Two toggle switches on a robot, one standing on its lower deck and one hanging under its upper deck, each need a holder near the deck's edge, so two a year. The switch has an M6 × 0.75 bush, 8 mm long, and a body 13 × 11 mm that reaches 14 mm back with its tags. Its axis lies 10 mm off the deck, parallel to it. Both decks have two 3.4 mm holes in line behind the switch, 20 and 27 mm from the panel's front face. A finger pushes the lever sideways with about 10 N, some 20 mm in front of the panel.

One bent strip can stand on the lower deck or hang from the upper, so both switches share a design: 1.5 mm aluminium 5052, laser cut, bent once and tumbled.

The upright is 18 mm high and 15 mm wide, just wider than the switch's body, with a 6.35 mm hole at 10 mm. The thin sheet leaves over 6 mm of the bush's thread for its nut.

The foot is 32 mm long because the screws sit behind the switch: the tags end 15.5 mm from the front face, and the first screw's head begins at about 17 mm. Two screws, not one, keep the bracket from turning. The finger's 10 N acts about 43 mm from their middle, and over their 7 mm spacing that makes some 60 N on each, which M3 screws hold.

CAD program (CadQuery, mm):

```python
"""Switch bracket."""

import cadquery as cq

M3_CLEAR = 3.4
SHEET_T = 1.5
SWITCH_AXIS = 10
SWITCH_BRACKET_W = 15
SWITCH_BRACKET_H = 18
SWITCH_FOOT = 32
SWITCH_SCREWS = (20, 27)


def bent_angle(width, foot, height, t, foot_r=1, top_r=1):
    """A strip bent about x at a radius of t, its free corners rounded: the foot lies along +y on z = 0, and the web stands on y = 0."""
    return (
        cq.Workplane("YZ")
        .moveTo(2 * t, 0)
        .lineTo(foot, 0)
        .lineTo(foot, t)
        .lineTo(2 * t, t)
        .tangentArcPoint((t, 2 * t), relative=False)
        .lineTo(t, height)
        .lineTo(0, height)
        .lineTo(0, 2 * t)
        .tangentArcPoint((2 * t, 0), relative=False)
        .close()
        .extrude(width / 2, both=True)
        .edges("|Z").edges(">Y").fillet(foot_r)
        .edges("|Y").edges(">Z").fillet(top_r)
    )


switch_hole = (
    cq.Workplane("XZ")
    .center(0, SWITCH_AXIS)
    .circle(6.35 / 2)
    .extrude(-SHEET_T)
)
screw_holes = (
    cq.Workplane("XY")
    .pushPoints([(0, y) for y in SWITCH_SCREWS])
    .circle(M3_CLEAR / 2)
    .extrude(SHEET_T)
)

result = (
    bent_angle(SWITCH_BRACKET_W, SWITCH_FOOT, SWITCH_BRACKET_H, SHEET_T)
    .cut(switch_hole)
    .cut(screw_holes)
)
```
